Beside the foot of the robot's right arm, a small hood covers a vacuum valve and the hole where hoses come up through the deck. This job is the hood's outer wall, twelve a year.

Datum: the deck's top at the arm's vertical axis, x forward and y outward. The valve is 50 × 40 × 40 mm, centred at x = 165, y = 56. The hose hole is 22 mm, at x = 165, y = 100. The roof is 1.5 mm stainless sheet and ends at y = 117.5. It is 124 mm high from x = 52 to 153, then falls straight to 55 mm at x = 243, where it turns down to the deck. Wall and roof are to become one rigid piece.

The deck has M4 threads at x = 78 and 215, y = 128. The hood must lift off for service, and people lean on it now and then.

The wall closes the roof's open side and takes two of the hood's screws, so it is one sheet with one bend. It is 1.5 mm 304, like the roof, so the two can be TIG welded edge to edge without one burning through first. Laser and brake need no tooling for twelve a year.

The upright part stands with its inner face at y = 117.5, against the roof's edge. It runs from x = 52 to 243. Its top edge follows the roof: level at 124 mm as far as x = 153, then sloping down to 55 mm.

At the bottom the sheet turns outward into a 16 mm foot, with an inner bend of 1.5 mm. Turned inward, the foot would lie over the hose hole, and its screws would be under the roof. Outside, a key reaches both M4 screws from above, and the hood lifts off whole.

The laser leaves sharp edges and square corners, where hands lift the hood and people lean on it. So the edges that stay bare after welding are broken by 0.3 mm on both faces, and the foot's two outer corners are rounded to 3 mm. The top and front edges stay square where they are welded to the roof, so that the seam closes tightly.

CAD program (FreeCAD, mm):

```python
"""Hood outer side right. Here z = 0 is the deck's underside, 12 mm below the brief's datum, and outward is -y."""

import math
import FreeCAD as App
import Part
from FreeCAD import Vector

CLEARANCE = {4: 4.5}

SKIN = 1.5
EDGE_BREAK = 0.3  # on the cut edges that a hand meets
DECK = 12
HOOD_X, HOOD_Y, HOOD_HIGH, HOOD_NOSE, HOOD_RIDGE = (52, 243), (-5, 119), 124, 55, 153
HOOD_SCREWS = [(78, -HOOD_Y[1] - 9), (215, -HOOD_Y[1] - 9)]


def break_edges(sheet, thick, size, top):
    """Chamfers a sheet's outline on both sides, but for the cut faces that are welded."""
    across = lambda edge: math.isclose(edge.Length, thick, abs_tol=1e-4)
    cuts = [face for face in sheet.Faces if any(map(across, face.Edges)) and face.CenterOfMass.z < top - 0.01]
    return sheet.makeChamfer(size, [edge for face in cuts for edge in face.Edges if not across(edge)])


front, low, top = HOOD_X[1], DECK + 4, DECK + HOOD_HIGH
outside, inside, foot = -HOOD_Y[1], SKIN - HOOD_Y[1], -HOOD_Y[1] - 16

# the bend has an inner radius of SKIN
bend_y, bend_z = outside - SKIN, DECK + 2 * SKIN


def at(y, z):
    return Vector(HOOD_X[0], y, z)


def on_bend(radius):
    return at(bend_y + radius * math.sqrt(0.5), bend_z - radius * math.sqrt(0.5))


profile = Part.Wire([
    Part.LineSegment(at(inside, top), at(inside, bend_z)).toShape(),
    Part.Arc(at(inside, bend_z), on_bend(2 * SKIN), at(bend_y, DECK)).toShape(),
    Part.LineSegment(at(bend_y, DECK), at(foot, DECK)).toShape(),
    Part.LineSegment(at(foot, DECK), at(foot, DECK + SKIN)).toShape(),
    Part.LineSegment(at(foot, DECK + SKIN), at(bend_y, DECK + SKIN)).toShape(),
    Part.Arc(at(bend_y, DECK + SKIN), on_bend(SKIN), at(outside, bend_z)).toShape(),
    Part.LineSegment(at(outside, bend_z), at(outside, top)).toShape(),
    Part.LineSegment(at(outside, top), at(inside, top)).toShape(),
])
part = Part.Face(profile).extrude(Vector(HOOD_X[1] - HOOD_X[0], 0, 0))

corners = [e for e in part.Edges if e.CenterOfMass.y < foot + 0.01 and e.Length < SKIN + 0.01]
part = part.makeFillet(3, corners)  # the foot's outer corners
part = break_edges(part, SKIN, EDGE_BREAK, top)

# the front edge is welded too, and stays square above the bend
part = part.fuse(Part.makeBox(1, SKIN, top - low, Vector(front - 1, outside, low))).removeSplitter()

slope = Part.makePolygon([
    Vector(HOOD_RIDGE, -200, top),
    Vector(front, -200, DECK + HOOD_NOSE + 0.4),
    Vector(front, -200, top),
    Vector(HOOD_RIDGE, -200, top),
])
part = part.cut(Part.Face(slope).extrude(Vector(0, 400, 0)))

for x, y in HOOD_SCREWS:
    part = part.cut(Part.makeCylinder(CLEARANCE[4] / 2, SKIN + 2, Vector(x, y, DECK - 1)))

result = part.removeSplitter()
Part.show(result)
```
